- Guides a drone's sliding battery and carries the main board above it. 60,000 a year.
- Datum: body centre; y rearward; z = 0 on four shell bosses at x = ±21.2, y = -14 and 24, for 1.7 mm screws.
- Pack: 34 wide, y = -19.5 to 71, top at z = 6, carried on the shell's own rails. It enters from the rear and must be stopped in a crash.
- Its latch barb: 13 wide, y = 62.4 to 65, top at z = 7.4.
- Plug: 10 x 6 x 6 mm, centre z = -1, mating face y = -19.55. Side keyways 1.4 wide and 0.8 deep, 2.9 behind that face. Two 2.3 mm leads, 4.2 mm apart, go forward.
- Board: underside z = 12, on grommets that rest at z = 11; 1.7 mm screws at x = ±15, y = ±24.5. Its push button, at y = 8.5, takes 4 N and sometimes a hard thumb.
- Above the pack, the tail opening is to be closed up to z = 14.5 at y = 67.4.
- The pack gives off heat.

One part does both jobs: an upside-down channel whose sides guide the pack and whose roof carries the board. Open below and at the rear, it comes off a single core, so ABS injection moulding needs no slide.

The roof starts at z = 6.3, which gives the pack 0.3 mm, and is 1.0 mm thick. A window in it lets the barb rise 1.1 mm behind its edge. Two more openings let heat out. Behind the feet the side walls are cut back.

The plug sits in a cradle between two 1.1 mm bulkheads. Ribs in its keyways take the pull of the contacts, so the glue need not. The rear bulkhead stands 0.15 mm ahead of the seated pack and stops it in a crash.

Four bosses rise to z = 11 under the grommets. A fifth post, close to the button, ends 0.4 mm below the board. The board floats in normal use and comes down there under a hard thumb. Two ribs, each 1.5 mm wide and 4.2 mm high, carry the post from side wall to side wall. A plain strip of roof, 28 mm long, 4 mm wide and 1.0 mm thick, can't hold it: about 2 N bends it the 0.3 mm onto the pack, which then takes the thumb. With one 4 mm rib on top it still touches at about 16 N. So the roof is open under the two ribs, which puts them 1.1 mm above the pack. Under a hard thumb, taken as 30 N, ribs and side walls together sag about 0.9 mm, and the ribs see about 30 MPa, where ABS yields at about 40. For this the side walls keep their full 7.3 mm between the feet; cut back to 2.5 mm, they would let the ribs down onto the pack. The ribs end 0.7 mm below the board, whose designer is asked to keep parts off its underside from y = 5 to 10.

A wall at the tail closes the gap above the pack, and its lower edge is chamfered to lead the pack in.

CAD program (CadQuery, mm):

```python
"""Battery bay. Heights count from the floor under the drone: the brief's z = 0 is z = 47 here."""

import math
import cadquery as cq

THIN = 1.0
FINE_DRAFT = 0.6
BOSS_D = 3.8
PILOT_D = 1.3
CLEAR_D = 1.9
SEAM_Z = 61.5
TAIL_Y = 67.6
PACK_X, PACK_Y, PACK_Z, PACK_PLAY = 17.0, (-19.5, 71.0), (39.6, 53.0), 0.3
PACK_LEAD_IN = (1.0, 0.6)
LATCH_W = 14.0
LATCH_BARB = (62.4, 65.0, 1.4)
CONNECTOR = (10.0, 6.0, 6.0)
CONNECTOR_Z = 46.0
BLADE_PITCH = 4.2
KEYWAY = (2.9, 1.4, 0.8)  # in both flanks of plug and socket: from the mating face, width, depth
BOARD_REST, BAY_RELIEFS = (1.5, 7.5, 0.4), ((28.5, 58.0),)  # x, y and gap of the post under the switch; from y, to y
BAY_FOOT_Z = 47.0
BAY_FRONT = -28.0
BAY_SCREWS = ((21.2, -14.0), (21.2, 24.0))
BOARD_Z = 59.0
BOARD_HOLES = (15.0, 24.5)
GROMMET = (5.0, 3.4, 1.0)
POWER_WIRE = 2.3
SIDES = (1, -1)


def plate(w, l, at, start, end, draft=0, r=0):
    """A block centred on a point, from one height to another, narrowing by its draft, with its upright edges rounded to r."""
    solid = cq.Workplane("XY", origin=(*at, start)).rect(w, l).extrude(end - start, taper=draft)
    return solid.edges("|Z").fillet(r) if r else solid


def pad(x0, x1, y0, y1, start, end, draft=0, r=0):
    """The same block, given by its limits in x and y."""
    return plate(abs(x1 - x0), abs(y1 - y0), ((x0 + x1) / 2, (y0 + y1) / 2), start, end, draft, r)


def post(at, d, start, end):
    """A round boss of diameter d at its start, narrowing by the fine draft."""
    h = end - start
    tip = d / 2 - h * math.tan(math.radians(FINE_DRAFT))
    return cq.Workplane(obj=cq.Solid.makeCone(d / 2, tip, h, cq.Vector(*at, start), cq.Vector(0, 0, 1)))


BAY_X, BAY_ROOF, BAY_WALL_Y = PACK_X + PACK_PLAY, PACK_Z[1] + PACK_PLAY, PACK_Y[0] - 0.05

top, end, seat = BAY_ROOF + THIN, TAIL_Y - 0.2, BOARD_Z - GROMMET[2]
plug = CONNECTOR[0] / 2 + 0.1

bay = pad(-BAY_X - THIN - 0.08, BAY_X + THIN + 0.08, BAY_FRONT, end - 2.4, BAY_FOOT_Z, top, FINE_DRAFT)
bay = bay.cut(pad(-BAY_X - 0.1, BAY_X + 0.1, BAY_FRONT - 20, TAIL_Y + 20, CONNECTOR_Z - 5, BAY_ROOF, FINE_DRAFT))

# the tail wall above the pack
bay = bay.union(pad(-BAY_X, BAY_X, end - 3, end, BAY_ROOF, top))
bay = bay.union(pad(-BAY_X, BAY_X, end - THIN - 0.1, end, top, SEAM_Z - 0.1, FINE_DRAFT))
lead_in = (
    cq.Workplane("YZ")
    .polyline([
        (end - PACK_LEAD_IN[1] - 1, BAY_ROOF - 1),
        (end + 1, BAY_ROOF - 1),
        (end + 1, BAY_ROOF + PACK_LEAD_IN[1] + 1),
    ])
    .close()
    .extrude(BAY_X + 1, both=True)
)
bay = bay.cut(lead_in)

# the cradle of the plug, boxed in between two bulkheads; the rear one stops the pack in a crash
back, front = BAY_WALL_Y - CONNECTOR[1] - 1.3, BAY_WALL_Y - 0.1
bay = bay.union(pad(-plug - THIN - 0.1, plug + THIN + 0.1, back, front, BAY_ROOF, CONNECTOR_Z - 2, FINE_DRAFT))
for y in (back, front - THIN - 0.1):
    bay = bay.union(pad(-BAY_X - 0.6, BAY_X + 0.6, y, y + THIN + 0.1, BAY_ROOF, BAY_FOOT_Z, FINE_DRAFT))
bay = bay.cut(plate(BLADE_PITCH + POWER_WIRE + 0.4, 3, (0, back), CONNECTOR_Z - 3, CONNECTOR_Z + POWER_WIRE / 2 + 0.3, FINE_DRAFT))
bay = bay.cut(pad(-plug, plug, BAY_WALL_Y - CONNECTOR[1] - 0.15, BAY_WALL_Y + 1, CONNECTOR_Z - 3, CONNECTOR_Z + CONNECTOR[2] / 2, FINE_DRAFT))

# the two ribs that stand in the connector's keyways and take the pull of the contacts
key_at, key_width, key_depth = KEYWAY
for side in SIDES:
    bay = bay.union(
        plate(2 * key_depth, key_width - 0.2, (side * plug, BAY_WALL_Y - key_at), CONNECTOR_Z + CONNECTOR[2] / 2 + 0.3, CONNECTOR_Z - 2, FINE_DRAFT)
    )
bay = bay.cut(pad(-plug + 1.1, plug - 1.1, BAY_WALL_Y - CONNECTOR[1] + 0.1, BAY_WALL_Y - 1.4, CONNECTOR_Z + 2, top + 1, FINE_DRAFT))

for side in SIDES:
    for x, y in BAY_SCREWS:
        bay = bay.union(pad(side * (BAY_X + 0.5), side * (x + 2.4), y - 2.4, y + 2.4, BAY_FOOT_Z, BAY_FOOT_Z + 1.2, r=0.4))
        bay = bay.cut(cq.Workplane("XY", origin=(side * x, y, BAY_FOOT_Z - 1)).circle(CLEAR_D / 2).extrude(3))

for sx in SIDES:
    for sy in SIDES:
        at = (sx * BOARD_HOLES[0], sy * BOARD_HOLES[1])
        bay = bay.union(post(at, BOSS_D + 0.6, top - 0.5, seat))
        bay = bay.cut(cq.Workplane("XY", origin=(*at, seat)).circle(PILOT_D / 2).extrude(BAY_ROOF - 0.5 - seat))

# the window that the latch catches in, and two that let the pack's heat out
bay = bay.cut(pad(-LATCH_W / 2 - 0.3, LATCH_W / 2 + 0.3, LATCH_BARB[0] - 0.5, LATCH_BARB[1] + 0.5, BAY_ROOF - 1, top + 1))
for y0, y1 in ((-18, 20), (29, 57)):
    bay = bay.cut(pad(-14, 14, y0, y1, BAY_ROOF - 1, top + 1, r=3))

# the board comes down on this post when the button is pressed hard; two ribs carry it over the open roof, with room to bend above the pack
x, y, gap = BOARD_REST
for side in SIDES:
    bay = bay.union(plate(2 * BAY_X + 1.6, 1.5, (0, y + side * 1.5), top - 0.2, BOARD_Z - gap - 0.3, FINE_DRAFT))
bay = bay.union(post((x, y), 2.8, top - 0.2, BOARD_Z - gap))

# the side walls are cut back behind the feet; between them they carry the ribs under the button
for y0, y1 in BAY_RELIEFS:
    bay = bay.cut(pad(-BAY_X - 2, BAY_X + 2, y0, y1, BAY_FOOT_Z - 1, BAY_FOOT_Z + 4.8, FINE_DRAFT))

result = bay
```
